Cleaners must be able to change the rear wiper blade of a floor scrubber by hand, so something has to press the rubber evenly onto its curved backing and come off without tools. The blade's outer face has a radius of 904 mm, and its backing reaches from the underside of the beam plate to 26 mm below it. A toggle latch at each end pulls with 400 N through a 6 mm peg, 25 degrees from the middle and 12 mm below the plate. Dirty water and detergent reach everything; we make 300 machines a year.

A band pulled tight round a curve presses evenly along its whole length, with no screws between its ends. Here 400 N over a radius of 904 mm gives 0.44 N per mm of blade.

The band must be thin enough to follow the rubber and strong enough at its holes. I take 1.5 mm stainless 304, laser-cut and rolled to 904 mm inside so that it lies in place before the latches close. At each 6.2 mm hole the remaining section is 16.3 x 1.5, so the stress is only 16 MPa. The ends run 0.75 degrees past the holes, which leaves nearly 9 mm of steel behind each peg.

It is 22.5 mm high. The upper edge stays 0.5 mm below the plate, so the band doesn't catch as it is pulled on, and the lower edge ends 3 mm above that of the backing, so the blade can bend freely.

Square corners in 1.5 mm steel could cut the hands that pull the band off, so all four are rounded to 5 mm. Laser-cut edges can cut too, so all of them are deburred on both faces while the blank is still flat.

The part in build123d (millimetres):

```python
"""Rear strap. The underside of the beam plate is at z = 72 (BEAM_Z), and the z axis is the centre of the curve."""

from build123d import *

BEAM_Z = 72
BLADE_T = 4
STRAP_T = 1.5
REAR_R = 900
BLADE_SCREW_Z = 60
STRAP_EYE = 25
X, Y, Z = Vector(1, 0, 0), Vector(0, 1, 0), Vector(0, 0, 1)


def at(point, axis=Z, x=None):
    """A place whose z points along axis."""
    axis = Vector(axis).normalized()
    x = Vector(x) if x is not None else (Y if abs(axis.X) > 0.9 else X)
    return Plane(Vector(point), x - axis * x.dot(axis), axis).location


def outline(points, radius=0):
    """A polygon with rounded corners; a point's third number is its own radius."""
    with BuildSketch() as sketch:
        flat = [p[:2] for p in points]
        turn = sum(a[0] * b[1] - a[1] * b[0] for a, b in zip(flat, flat[1:] + flat[:1]))
        Polygon(*(flat if turn > 0 else flat[::-1]), align=None)
        for p in points:
            if r := p[2] if len(p) > 2 else radius:
                fillet(sketch.vertices().sort_by_distance((p[0], p[1], 0))[0], r)
    return sketch.sketch


def oblong(u0, u1, v0, v1, radius=0):
    return outline([(u0, v0), (u1, v0), (u1, v1), (u0, v1)], radius)


def band(radius, t, z, arc, toward):
    """A rolled strip about z, outside radius, spread over arc about the direction toward."""
    revolve(Rot(0, 0, toward - arc / 2) * (Plane.XZ * oblong(radius, radius + t, *z)), Axis.Z, arc)


def spokes(radius, z, angles, toward, way=1):
    """Places on a circle about z that look outward (way 1) or inward."""
    return [Rot(0, 0, toward + a) * at((radius, 0, z), X * way) for a in angles]


def pierce(places, d, depth):
    with Locations(*places):
        Cylinder(d / 2, 2 * depth, mode=Mode.SUBTRACT)


radius = REAR_R + BLADE_T
t = STRAP_T
z = (49, BEAM_Z - 0.5)
arc = 2 * STRAP_EYE + 1.5
screws = (-STRAP_EYE, STRAP_EYE)
hole = 6.2
corner = 5
notches = 0

with BuildPart() as part:
    band(radius, t, z, arc, -90)
    fillet(part.edges().sort_by(SortBy.LENGTH)[:4], corner)  # hands pull the band off, so all edges are deburred too
    if screws:
        pierce(spokes(radius, BLADE_SCREW_Z, screws, -90), hole, 8)
    if notches:  # they let the water in
        with Locations(*spokes(radius, z[0], [arc * ((k + 0.5) / notches - 0.5) for k in range(notches)], -90)):
            Box(8, 20, 16, mode=Mode.SUBTRACT)

result = part.part
```
